At the top of a robot vacuum's main shaft, this part drives the left side brush by belt and passes the same speed, reversed, to an equal gear for the right one. The shaft offers a knurled 2 mm seat, 6.7 mm long, above a shoulder; from that shoulder the partner, a PA6 gear of 24 teeth, module 0.5 and 20 degrees, has its teeth between 0 and 3 on an axis 12 mm away and a 10.6 mm belt flange above them, and a square 1.2 mm rubber belt runs at height 4.9 to a pulley with a 15 mm groove. The shaft turns at 217 rpm and the brush should turn at about 120; each belt slips when its brush resists with 4 mN m, and 200,000 gears are needed a year.

Teeth and belt groove share one moulding, since both turn with the shaft and the seat is just long enough for the two. Acetal runs quietly against the PA6 partner.

A centre distance of 12 mm at 1 to 1 gives 24 teeth, 3 mm wide. The load is small: a slipping belt takes 4 / 1.8 = 2.2 mN m, or 0.37 N at the teeth.

The belt's centre line sets the ratio. The pulley's is 15 + 1.2 = 16.2 mm across, so a 7.8 mm groove gives 16.2 / 9 = 1.8 and 120 rpm. The groove is 1.6 mm wide for the 1.2 mm belt. Its flanges stand 1.4 mm proud to hold the belt, and pass the partner's with 1.4 mm to spare.

A ring-shaped recess under the teeth, 2.4 mm deep, leaves about 1.2 mm behind their roots. A solid blank would shrink unevenly and spoil the tooth form. The 1.95 mm bore is a press fit on the knurl.

The model, in CadQuery:

```python
"""Drive gear."""

import math
import cadquery as cq

SIDES = (-1, 1)
MODULE, PRESSURE, BACKLASH = 0.5, 20, 0.1
TOP_TEETH = 24
SHAFT_D = 2.0
TIGHT = 0.05
GEAR_Z, GEAR_FACE, GEAR_H = 39.0, 3.0, 6.7
BELT_Z = 43.9
GROOVE_W = 1.6
GEAR_GROOVE_D = 7.8


def polar(r, degrees):
    return r * math.cos(math.radians(degrees)), r * math.sin(math.radians(degrees))


def half_section(points):
    """A closed outline to revolve about the Z axis, from corners (r, z)."""
    return cq.Workplane("XZ").polyline(points).close()


def gear_plan(teeth, shift=0.0, backlash=BACKLASH):
    """Involute teeth, one of them along +x."""
    angle, pitch = math.radians(PRESSURE), MODULE * teeth / 2
    base, root, tip = pitch * math.cos(angle), pitch - MODULE * (1.25 - shift), pitch + MODULE * (0.9 + shift)
    thick = MODULE * (math.pi / 2 + 2 * shift * math.tan(angle)) - backlash
    middle = (base + tip) / 2

    def half(r):
        roll = math.acos(min(base / r, 1))
        return math.degrees(thick / (2 * pitch) + math.tan(angle) - angle - math.tan(roll) + roll)

    step = 360 / teeth
    plan = cq.Workplane("XY").moveTo(*polar(root, -half(base)))
    for k in range(teeth):
        a = k * step
        plan = (
            plan.lineTo(*polar(base, a - half(base)))
            .threePointArc(polar(middle, a - half(middle)), polar(tip, a - half(tip)))
            .threePointArc(polar(tip, a), polar(tip, a + half(tip)))
            .threePointArc(polar(middle, a + half(middle)), polar(base, a + half(base)))
            .lineTo(*polar(root, a + half(base)))
            .threePointArc(polar(root, a + step / 2), polar(root, a + step - half(base)))
        )
    return plan.close()


def pressed_bore(length, shaft=SHAFT_D):
    bore = (shaft - TIGHT) / 2
    return half_section([(0, 0), (bore + 0.2, 0), (bore, 0.3), (bore, length - 0.3), (bore + 0.2, length), (0, length)])


def gear_flanges():
    """The belt groove above a top gear's teeth."""
    low, high, r = BELT_Z - GEAR_Z - GROOVE_W / 2, BELT_Z - GEAR_Z + GROOVE_W / 2, GEAR_GROOVE_D / 2
    return half_section([(0, GEAR_FACE), (r + 1.4, GEAR_FACE), (r + 1.4, low - 0.2), (r, low), (r, high), (r + 1.4, high + 0.2), (r + 1.4, GEAR_H), (0, GEAR_H)])


def make_drive_gear():
    recess = half_section([(2.2, 0), (4.2, 0), (4.1, GEAR_FACE - 0.6), (2.3, GEAR_FACE - 0.6)])
    return (
        gear_plan(TOP_TEETH)
        .extrude(GEAR_FACE)
        .union(gear_flanges().revolve(360, (0, 0, 0), (0, 1, 0)))
        .cut(recess.revolve(360, (0, 0, 0), (0, 1, 0)))
        .cut(pressed_bore(GEAR_H).revolve(360, (0, 0, 0), (0, 1, 0)))
    )


result = make_drive_gear()
```
